When a broken-down truck is towed by its axle, two lifting forks stand on a swivelling bar behind the recovery trailer. This part is one arm of that bar. It is welded to a solid hub, whose end face is 110 mm deep and 120 high and stands 200 mm from the swivel's axis. A fork has a peg for a 40 mm hole, drops in from above, and must fit at 300, 400 or 500 mm from that axis, to suit different axles. Half of the 6800 kg load can rest on the outermost place. The arm should end within 650 mm of the axis, to pass between the wheels of the casualty. It gets dragged about, rained on and salted. Eight are made yearly.

Half the load is 33.4 kN. At the outermost fork it stands 300 mm from the hub, so the weld sees 10 kNm.

A square hollow section of 110 × 110 × 12 fits the hub's end face: flush in depth, and 5 mm lower than the hub above and below, which leaves a ledge for the weld. With its rounded corners it has about 120,000 mm³, so the stress at the hub is 83 MPa. At the first fork hole the moment is smaller, but the hole takes 40 mm out of the upper and lower walls; there it comes to about 85 MPa. Both leave a good margin for jolts on the road. At the hub that holds only if the weld is as thick as the wall: a fillet on the 5 mm ledge has a throat of 3.5 mm and would see over 230 MPa, and the flush sides have no ledge at all. So the arm's end, which is drawn square, must be bevelled all round before it is put to the hub, and welded right through its 12 mm.

I saw the arm 360 mm long, so it ends 560 mm from the axis, 60 past the last hole. The three holes are drilled through both walls in a jig, so a peg is held at two heights and a fork stays upright.

CAD program (build123d, mm):

```python
"""Crossbar. One arm, with three sockets for a lifting fork.

Z = 0 is the hub's end face, 200 from the swivel's axis; Z runs outward along the arm, and Y is up.
"""

import math
from build123d import *

BAR = 110
BAR_L = 1120
FORK_HOLES = (300, 400, 500)
BAR_HUB_X = 200
UP, DOWN, RIGHT, LEFT, FORE, AFT = (Vector(v) for v in ((0, 0, 1), (0, 0, -1), (1, 0, 0), (-1, 0, 0), (0, 1, 0), (0, -1, 0)))


def tan(degrees):
    return math.tan(math.radians(degrees))


def facing(point, normal):
    return Location(Plane(point, z_dir=normal))


def box_tube(w, h, wall, length, start=0, end=0):
    """A hollow section along Z, w wide in X; start and end mitre it across X."""
    with BuildPart() as part:
        with BuildSketch(Plane.XY.offset(-w)):
            RectangleRounded(w, h, 2 * wall)
            RectangleRounded(w - 2 * wall, h - 2 * wall, wall, mode=Mode.SUBTRACT)
        extrude(amount=length + 2 * w)
        split(bisect_by=Plane((0, 0, 0), z_dir=(-tan(start), 0, 1)), keep=Keep.TOP)
        split(bisect_by=Plane((0, 0, length), z_dir=(-tan(end), 0, 1)), keep=Keep.BOTTOM)
    return part.part


solid = box_tube(BAR, BAR, 12, BAR_L / 2 - BAR_HUB_X)
holes = [(facing((0, BAR / 2, x - BAR_HUB_X), FORE), 40, BAR) for x in FORK_HOLES]

with BuildPart() as part:
    add(solid)
    for size in dict.fromkeys(hole[1:] for hole in holes):
        with Locations(*[hole[0] for hole in holes if hole[1:] == size]):
            Cylinder(size[0] / 2, size[1], align=(Align.CENTER, Align.CENTER, Align.MAX), mode=Mode.SUBTRACT)

result = part.part
```
